Storekeepers scan a small insulated busbar from its front and find it on the shelf by its end. One marking has to serve both; 200,000 a year are needed.

Sizes are from the bar's mid-length and its underside.

- Front face: smooth from a groove at x = 22.5 (0.2 mm wide) to the right end at x = 66.9. It is usable from z = 4, where there is a 0.1 mm step, to z = 15.5, and leans back 0.5°.
- Right end: 10.4 mm deep, with vertical corners of 1 mm radius.
- Rear face: another marking begins at x = 65 and must stay uncovered.
- The bar may grow by no more than 0.5 mm at the end.
- Cabinet air up to 40 °C; the bar itself runs up to 60 K warmer.
- The surface is glass-filled polyamide.

A single strip that turns the corner covers front and end with one part and one sticking operation. I take white self-adhesive polyester film, 0.1 mm thick, which is well inside the growth allowed at the end and bends round a 1 mm corner. The bar can reach 40 + 60 = 100 °C, so the adhesive must be a permanent acrylic rated for at least that and for polyamide.

The strip is 10.5 mm high and sits from z = 4.25 to 14.75, clear of the step below and the top edge above. It starts at x = 23, just past the groove, so its edge lies on smooth plastic. From there it runs along the front, round the corner and across the end, where it stops 2 mm short of the rear face.

Laid flat, that is about 52 mm long. All four corners are rounded at 1.2 mm so that they don't lift easily. It is die-cut flat from the roll, stuck to the front and then wiped round the corner on to the end.

I don't run the strip on to the rear, because a tail there wouldn't stay down. The other marking leaves it 1.9 mm at most. The corner takes 1 mm of that, and the 0.9 mm of flat left is too little to round at 1.2 mm or to hold a film that springs back on a hot bar. Nor would there be any gap to the other marking, so a small sticking error would cover its edge. Ending on the end face gives the strip 7.4 mm of flat there to hold it and to read.

CAD program (build123d, mm):

```python
"""Barcode label. Runs from the front onto the right end, short of the rear face."""

from build123d import *

LENGTH, DEPTH, HEIGHT = 134, 10.5, 15.5
DRAFT = 0.5
CORNER_R = 1
SEAM_Z = 4
SEAM_STEP = 0.1
LABEL_T, LABEL_R, LABEL_X = 0.1, 1.2, 23
BARCODE_H, BARCODE_Z = 10.5, 9.5
REAR_GAP = 2  # from the strip's end to the rear face
SEAM = Plane.XY.offset(SEAM_Z)
REAR_FACE = Plane((0, DEPTH / 2, 0), x_dir=(-1, 0, 0), z_dir=(0, 1, 0))
UPRIGHT = (Align.CENTER, Align.MIN)


def drafted(inset, height):
    """The housing's plan, drawn from the seam with draft on the front and ends; the rear is flat."""
    with BuildPart() as block:
        with BuildSketch(SEAM), Locations((0, inset - DEPTH / 2)):
            Rectangle(LENGTH - 2 * inset, 2 * DEPTH, align=UPRIGHT)
        extrude(amount=height, taper=DRAFT)
        split(bisect_by=REAR_FACE, keep=Keep.BOTTOM)
        fillet(block.edges().group_by(Axis.Z)[1], CORNER_R)
    return block.part


with BuildPart() as film:
    add(drafted(SEAM_STEP, HEIGHT))
    offset(amount=LABEL_T, openings=film.faces().filter_by(Plane.XY))
    with BuildSketch(Plane.XZ), Locations((LABEL_X + LENGTH / 2, BARCODE_Z)):
        RectangleRounded(LENGTH, BARCODE_H, LABEL_R)
    extrude(amount=DEPTH, both=True, mode=Mode.INTERSECT)
    # The strip's far end, rounded like its start
    with BuildSketch(Plane.YZ), Locations((-DEPTH / 2 - REAR_GAP, BARCODE_Z)):
        RectangleRounded(2 * DEPTH, BARCODE_H, LABEL_R)
    extrude(amount=LENGTH, mode=Mode.INTERSECT)

result = film.part
```
